A mixer's tray may tip 21° in any direction, then its carrier must land on something solid. That piece lies between the top of a 20 mm post and the fork of the tray's joint. Datum: post axis.

- Carrier: its round rim comes down 34 mm from the axis, anywhere on the circle, with up to 480 N when someone leans on the tray.
- Post and fork: two M4 screws pass at (±5,0) and two 2.5 mm spring pins at (0,±4.5).
- Two pushrods rise through it at (0,25) and (−25,0). They are 9.2 mm across there, and wander 3 mm inward and 1.6 mm sideways.
- 2,000 a year; dry surroundings.

The job is a flat, hard landing all round, so I laser-cut a disc from 6 mm S235 and zinc-plate it. At 75 mm across it reaches 3 mm beyond the landing circle.

The pushrods pass through two 17 mm holes. I centre them at 23.5 mm, in the middle of the rods' inward travel, which leaves about 2 mm of clearance. The holes end 32 mm from the axis, so the rim still lands on solid metal there. The strip outside a hole is 5.5 mm wide. As a fixed beam over 17 mm it sees 480 × 17/8 = 1,020 N mm, and with 5.5 × 6²/6 = 33 mm³ that is 31 MPa, far below yield.

The screws have 4.5 mm clearance holes. The pin holes are drilled to 2.5 mm after cutting, because they set the fork's direction.

The model, in OpenSCAD:

```openscad
// Stop disc.

$fn = 180;

M4_CLEAR = 4.5;
YOKE_HOLES = 10;
DISC_D = 75;
DISC_T = 6;
DISC_HOLE = 17;
DISC_HOLES_R = 23.5;
DOWEL_D = 2.5;
HEAD_DOWELS = [[0, -4.5], [0, 4.5]];
UNITS = [[0, 1], [-1, 0]];  // directions of pitch and roll
drilled = true;
eps = 0.01;

module disc() {
    difference() {
        linear_extrude(DISC_T)
            difference() {
                circle(d = DISC_D);
                for (unit = UNITS)
                    translate(unit * DISC_HOLES_R)
                        circle(d = DISC_HOLE);
                for (side = [-1, 1])
                    translate([side * YOKE_HOLES / 2, 0])
                        circle(d = M4_CLEAR);
            }
        if (drilled)
            for (p = HEAD_DOWELS)
                translate([p.x, p.y, -eps])
                    cylinder(d = DOWEL_D, h = DISC_T + 2 * eps);
    }
}

disc();
```
